Carries a robot's front cover, which is also its bumper. Datum: middle guide pin, forward positive; heights from the head frame's flat top.
- Guides: three 9.9 mm pins on the frame, at 0, and 42 behind at ±150. Washers, 20 mm across, sit 8.5 up.
- Motion: 20 mm back. A hit on a corner must also register, without jamming.
- Two light barriers, 2 ahead, ±100, 5 mm slots open upward from 5 high, must trip after 2 mm.
- Cover: rests 16 high; two 10 mm pegs, 12 long, 44 ahead at ±150; two 12 x 4 magnets at ±132. Lifts off by hand.
- Two buttresses are bonded to the front at ±100, by dovetail sockets 10.2 long, 7.4 to 11.4 wide. They take the springs (up to 42 N together) and the final stop.
- Weight on the cover must reach the frame.
- 200 a year.

Slots, pockets and dovetails in one piece, 200 times a year, call for sintered PA12, which also slides dry on a painted frame.

A hollow beam with 2.5 mm walls lies across the front, and three tongues run back from it over the pins. The beam and tongues lie on the frame with 0.2 mm of play, so weight goes straight down. The tongues are 8 mm thick, which leaves 0.3 mm under the washers.

The middle slot is 10.5 mm wide and guides. The outer slots are about 15 mm wide, so a corner hit can turn the carrier by up to 3.2 degrees while the middle pin guides it: 42 x tan 3.2° = 2.35 mm to each side. The outer pin on the far side holds its slot's end, so the carrier swings from there, and the flag on the struck side moves up to 250 x sin 3.2° = 14 mm, well past the 2 mm trip. The outer slots' rear ends stop the carrier when it is out.

One peg has a round hole of 10.5 mm, the other a slot 2 mm longer, which takes up scatter in the cover.

CAD program (FreeCAD, mm):

```python
"""Bumper carrier. Lies on the head frame, which takes a weight on the cover. Hit on a corner, it swings about the outer pin on the far side and does not jam.

Forward is -x. The middle guide pin stands at x = -288, and the head frame's flat top lies at z = 88.
"""

import math
import FreeCAD as App
import Part
from FreeCAD import Vector

SIDES = (-1, 1)  # left, right
PIN_D = 10
PIN_PLAY = 0.1
HEAD_FRAME_TOP = 88
BUMPER_TRAVEL, SWITCH_TRIP, BUMPER_ROCK = 20, 2, 3.2
GUIDE_X, GUIDE_Y, KING_PIN_X = -246, 150, -288
GUIDES = [(GUIDE_X, s * GUIDE_Y) for s in SIDES] + [(KING_PIN_X, 0)]
SLIDE_W, SLIDE_T, GUIDE_WASHER, RIB_T = 28, 8, (20, 10.5, 2), 10
BUTTRESS_Y = 100
DOVETAIL = (10, 7, 11)
CARRIER_X, CARRIER_Z, CARRIER_WALL = (-344, -320), (HEAD_FRAME_TOP + 0.2, 104), 2.5
PEG_X = sum(CARRIER_X) / 2
PEG_Y = GUIDE_Y
PEG_D = 10
MAGNET_Y = 132
MAGNET = (12, 4)
SWITCH_X, SWITCH_Y = -290, 100


def about(centre, size):
    return centre - size / 2, centre + size / 2


def outline(points):
    """A closed face through the points."""
    return Part.Face(Part.makePolygon(points + points[:1]))


def block(xs, ys, zs, r=0):
    """A box between the limits, its upright edges rounded by r."""
    box = Part.makeBox(xs[1] - xs[0], ys[1] - ys[0], zs[1] - zs[0], Vector(xs[0], ys[0], zs[0]))
    if r:
        box = box.makeFillet(r, [e for e in box.Edges if e.BoundBox.ZLength > 1])
    return box


def rod(x, y, z, d, length):
    return Part.makeCylinder(d / 2, length, Vector(x, y, z))


def dovetail(y):
    (long, neck, head), x = DOVETAIL, CARRIER_X[0]
    half = [(x, neck / 2), (x - long, head / 2)]
    points = [(u, y + v) for u, v in half] + [(u, y - v) for u, v in half[::-1]]
    face = outline([Vector(u, v, CARRIER_Z[0]) for u, v in points])
    return face.extrude(Vector(0, 0, CARRIER_Z[1] - CARRIER_Z[0]))


def rib(y):
    points = [(x0, z1), (x0, z0), (rib_end, z0), (rib_end, z0 + SLIDE_T), (x1, z1)]
    return outline([Vector(u, y - RIB_T / 2, v) for u, v in points]).extrude(Vector(0, RIB_T, 0))


(x0, x1), (z0, z1), wall, half = CARRIER_X, CARRIER_Z, CARRIER_WALL, GUIDE_Y + SLIDE_W / 2
sway = (GUIDE_X - KING_PIN_X) * math.tan(math.radians(BUMPER_ROCK))
rib_end = GUIDE_X - BUMPER_TRAVEL - GUIDE_WASHER[0] / 2 - 2

carrier = block((x0, x1), (-half, half), (z0, z1))
carrier = carrier.cut(block((x0 + wall, x1 - wall), about(0, 2 * (half - wall)), (z0, z1 - wall)))

bodies, bosses, cuts = [], [], []
for x, y in GUIDES:
    bodies.append(block((x1 - wall, x + PIN_D + 1), about(y, SLIDE_W), (z0, z0 + SLIDE_T)))
for s in SIDES:
    bodies.append(dovetail(s * BUTTRESS_Y))
    bodies.append(rib(s * GUIDE_Y))
    bodies.append(block((x1 - 1, SWITCH_X - SWITCH_TRIP), about(s * SWITCH_Y, 2), (HEAD_FRAME_TOP + 7, z1)))  # breaks the beam of a bumper switch
    bodies.append(rod(PEG_X, s * PEG_Y, z0, PEG_D + 10, z1 - z0))
    # The magnet's boss ends halfway into the top wall.
    bosses.append(rod(PEG_X, s * MAGNET_Y, z1 - MAGNET[1] - wall, MAGNET[0] + 4, MAGNET[1] + wall / 2))
    cuts.append(rod(PEG_X, s * MAGNET_Y, z1 - MAGNET[1], MAGNET[0] + 0.2, MAGNET[1]))
    cuts.append(block((GUIDE_X - BUMPER_TRAVEL - PIN_D / 2 - 1, GUIDE_X + (PIN_D - PIN_PLAY) / 2),
                      about(s * GUIDE_Y, PIN_D + 0.5 + 2 * sway), (z0, z1), 3))
cuts.append(block((KING_PIN_X - BUMPER_TRAVEL - PIN_D / 2 - 1, KING_PIN_X + PIN_D / 2 + 1),
                  about(0, PIN_D + 0.5), (z0, z1), PIN_D / 2))
# On the left the peg has a round hole; on the right a slot takes up the scatter.
cuts.append(rod(PEG_X, -PEG_Y, z0, PEG_D + 0.5, z1 - z0))
cuts.append(block(about(PEG_X, PEG_D + 0.5), about(PEG_Y, PEG_D + 2.5), (z0, z1), PEG_D / 2))

carrier = carrier.multiFuse(bodies).removeSplitter()
for boss in bosses:
    carrier = carrier.fuse(boss)
for tool in cuts:
    carrier = carrier.cut(tool)

result = carrier
Part.show(result)
```
